We need the nameplate for the right flank of a pool robot, 30,000 a year. It carries two light-coloured bars and hides nothing else.

Measure from the middle of its flat seat: x toward the nose, y up, z outward, in mm. The seat is a recess 0.3 larger all round than the corners (44, 6.5), (39, −6.5), (32, −8.6), (−37, −5), (−43.5, 2), (−35, 8.6), with flaring sides. Two slots pierce it at x 30 and −28, both centred at y −0.4, each 3.0 long and 3.8 high.

The bars are 3 wide with round ends, 1.6 thick: one 74 long centred at (−1, 3.2), one 55 long at (7, −2.2). Both rise 1.6° toward the tail and should stand slightly proud.

It sees sun, pool chemicals and fingernails, but no working load.

Nothing pulls on this plate, so sunlight and a clean edge decide it. ASA keeps its colour outdoors, and moulding gives the outline, grooves and pins in one shot.

The plate is 2.4 mm thick. The bars' grooves are 1.2 mm deep, which leaves 1.2 mm of plate behind them and lets the 1.6 mm bars stand 0.4 mm proud. Each groove is 0.12 mm larger than its bar all round: room for glue without a visible gap.

The edges lean inward by 10° toward the face, away from the recess's flaring sides. The gap between them is 0.3 mm at the seat and widens outward, so a fingernail can enter it but finds no undercut to lift the plate by. Two pins, 2.6 mm across and 3 mm long, drop into the slots and hold the plate in place while the glue sets. The slots leave play, so the pins need no tight tolerance.

The model, in OpenSCAD:

```openscad
// Right badge.

$fn = 96;

DRAFT = 0.6;
BADGE_T = 2.4;
BADGE_DRAFT = 10;
BADGE = [[-44, 6.5, 1], [-39, -6.5, 2], [-32, -8.6, 4], [37, -5, 2], [43.5, 2, 1], [35, 8.6, 2]];  // x, y, corner radius
BARS = [[1, 3.2, 74], [-7, -2.2, 55]];  // middle and length
BAR_W = 3;
BAR_TILT = 1.6;
BAR_SINK = 1.2;
BAR_GAP = 0.12;
BADGE_PINS = [-30, 28];
BADGE_PIN_D = 2.6;
BADGE_PIN_L = 3;
eps = 0.01;

function lean(length, draft = DRAFT) = abs(length) * tan(draft);

function unit(v) = v / norm(v);

function xy(p) = [p[0], p[1]];

// The centre of the rounding at corner k of a counterclockwise outline.
function bend_centre(points, k) =
    let (
        n = len(points),
        c = xy(points[k]),
        a = unit(c - xy(points[(k + n - 1) % n])),
        b = unit(xy(points[(k + 1) % n]) - c)
    )
    c + [-a[1] - b[1], a[0] + b[0]] * points[k][2] / (1 + a * b);

// The plate narrows toward its top.
module plate() {
    hull()
        for (k = [0 : len(BADGE) - 1])
            translate(bend_centre(BADGE, k))
                cylinder(h = BADGE_T, r1 = BADGE[k][2], r2 = BADGE[k][2] - lean(BADGE_T, BADGE_DRAFT));
}

// Round post, wider by the draft at its root.
module pin() {
    h = BADGE_PIN_L + eps;
    translate([0, 0, -BADGE_PIN_L])
        cylinder(h = h, r1 = BADGE_PIN_D / 2, r2 = BADGE_PIN_D / 2 + lean(h));
}

module bar_outline(length, more = 0) {
    hull()
        for (side = [-1, 1])
            translate([side * (length - BAR_W) / 2, 0])
                circle(r = BAR_W / 2 + more);
}

module badge_left() {
    difference() {
        union() {
            plate();
            for (u = BADGE_PINS)
                translate([u, 0, 0])
                    pin();
        }
        for (bar = BARS)
            translate([bar[0], bar[1], BADGE_T - BAR_SINK])
                rotate([0, 0, BAR_TILT])
                    linear_extrude(height = 3)
                        bar_outline(bar[2], BAR_GAP);
    }
}

mirror([1, 0, 0])
    badge_left();
```
